Wet or gloved fingers must be able to pull and swing the handle of a small valve by this grip. It is formed round a knurled brass insert 12 mm across and 21 mm long, with a waist 10.5 mm across and 3 mm wide halfway along; the insert's mouth must stay open and flush, because a 10 mm rod shoulder tightens against it. From that mouth there is room for 48 mm of length, and for 25 mm on every side of the rod's axis. Expect a pull of up to 40 N, a 70 N side push at the tip, hot pipework nearby and regular washing with water and mild cleaner. The yearly need is 5,000.

Phenolic stays hard near hot pipework and conducts little heat to the hand. It is compression moulded over the insert, so no separate fixing is needed, and the resin fills the waist to hold the brass against the pull, and the knurl to stop it turning as the knob is screwed on.

A 32 mm ball fills the fingers and can be gripped from any side. It is cut flat 14.5 mm from its centre, level with the insert's mouth, which makes the knob 30.5 mm long and leaves 9.5 mm of resin over the insert's closed end.

Sixty ribs, 1.2 mm wide and 3.5 mm long, ring the equator for wet fingers. The mould parts through this band, where its 0.2 mm seam is hidden between the ribs.

The resin is thinnest at the mouth. The flat is 13.5 mm across round a 12 mm insert, so the edge is under 0.8 mm and could chip if knocked. The rod's shoulder bears only on brass, so tightening doesn't load that edge.

CAD program (FreeCAD, mm):

```python
"""Knob."""

import math

import FreeCAD as App
import Part
from FreeCAD import Vector

KNOB_D, KNOB_FLAT = 32, 14.5
RIBS, RIB_D, RIB_L, SEAM = 60, 1.2, 3.5, 0.2
INSERT_D = 12
INSERT_L = 21
WAIST_D = 10.5
WAIST_W = 3

ORIGIN, Z_AXIS = Vector(0, 0, 0), Vector(0, 0, 1)


def insert_blank():
    r, waist_r = INSERT_D / 2, WAIST_D / 2
    low, high = (INSERT_L - WAIST_W) / 2, (INSERT_L + WAIST_W) / 2
    profile = Part.makePolygon([
        Vector(0, 0, 0),
        Vector(r, 0, 0),
        Vector(r, 0, low),  # waist and knurl key it in the resin; the knurl is left plain
        Vector(waist_r, 0, low),
        Vector(waist_r, 0, high),
        Vector(r, 0, high),
        Vector(r, 0, INSERT_L),
        Vector(0, 0, INSERT_L),
        Vector(0, 0, 0),
    ])
    return Part.Face(profile).revolve(ORIGIN, Z_AXIS, 360)


def rib_blank():
    r = RIB_D / 2
    end = RIB_L / 2
    straight = end - r
    d = r * math.sqrt(0.5)
    bottom, top = Vector(0, 0, -end), Vector(0, 0, end)
    side_low, side_high = Vector(-r, 0, -straight), Vector(-r, 0, straight)
    profile = Part.Wire([
        Part.LineSegment(bottom, top).toShape(),
        Part.Arc(top, Vector(-d, 0, straight + d), side_high).toShape(),
        Part.LineSegment(side_high, side_low).toShape(),
        Part.Arc(side_low, Vector(-d, 0, -straight - d), bottom).toShape(),
    ])
    return Part.Face(profile).revolve(ORIGIN, Z_AXIS, 360)


room = insert_blank()
rib = rib_blank().translated(Vector(KNOB_D / 2, 0, KNOB_FLAT))
ribs = [rib.rotated(ORIGIN, Z_AXIS, (i + 0.5) * 360 / RIBS) for i in range(RIBS)]

# the ball, cut flat at z = 0
flat_angle = -math.degrees(math.asin(KNOB_FLAT / (KNOB_D / 2)))
ball = Part.makeSphere(KNOB_D / 2, Vector(0, 0, KNOB_FLAT), Z_AXIS, flat_angle, 90, 360)

# the mould's seam between the ribs; its own seam edge is turned into a rib
seam = Part.makeCylinder(KNOB_D / 2 + SEAM, SEAM, Vector(0, 0, KNOB_FLAT - SEAM / 2))
seam = seam.rotated(ORIGIN, Z_AXIS, 180 / RIBS)

knob = ball.multiFuse([seam] + ribs).removeSplitter()
knob = knob.cut(room)

result = knob
Part.show(result)
```
